- Gives thread to pairs of M5 screws behind satellite walls that are too thin to tap.
- The screws of each pair are 45 mm apart. In the hinge joints 7.5 or 8.5 mm of thread reaches past the wall.
- Most sit inside box tubes, the smallest 54 mm square inside, with one on each of two opposite walls.
- In four places the screws run parallel to a sheet wall instead, with their centres 9 mm from it. Together these four plates hold down a lid of 2.6 kg, which lies on the walls' edges and has no other fastening.
- Each screw is tightened to about 3.9 kN.
- It must stay put before the screws go in, as nobody can reach it afterwards.
- 26 a year.

Two loose nuts would turn, and they can't be held inside a closed tube. One plate with both threads can't turn, and bonding it to the wall keeps it there until the screws arrive. In a tube the screws then clamp it to the wall, and the glue carries little.

Along a sheet wall the screws clamp it only to the lid, so there the glue holds the lid for good. Each plate is bonded over 45 x 8 mm, which makes 1,440 mm² for the four. Even at 50 g the lid pulls with only 1.3 kN, or 0.9 MPa of shear. But it pulls at the screws, 9 mm from the glue, and so also tries to peel each plate off: 325 N x 9 mm is 2.9 N m, which on a bond 45 mm long and 8 mm high makes 6 MPa at its edge. A good epoxy bears over 10. These plates must be bonded flush with the wall's edge: two screws that had to pull a low one up to the lid could load its glue with 22 MPa of shear alone and tear it off.

The plate is 8 mm thick, so at least 7.5 mm of thread engages in a hinge joint: one and a half diameters, which suits M5 in strong 7075. Two plates facing each other still leave 38 mm free in the smallest tube.

Its outline is a slot shape with 9 mm round each hole. The long edge therefore lies against a sheet wall exactly where the screws need it, and the same piece serves both uses. It is laser-cut from plate, then drilled and tapped, in the hinge joints together with the pieces that it clamps.

The part in CadQuery (millimetres):

```python
"""Nut plate."""

import cadquery as cq

LEAF_SCREWS = (40, 85)
NUT_EAR, NUT_T, NUT_SPAN = 9, 8, LEAF_SCREWS[1] - LEAF_SCREWS[0]  # tapped plates, bonded behind thin walls

result = (
    cq.Workplane("XY")
    .workplane(offset=-NUT_T / 2)
    .slot2D(NUT_SPAN + 2 * NUT_EAR, 2 * NUT_EAR)
    .pushPoints([(s * NUT_SPAN / 2, 0) for s in (-1, 1)])
    .circle(5 / 2)
    .extrude(NUT_T)
)
```
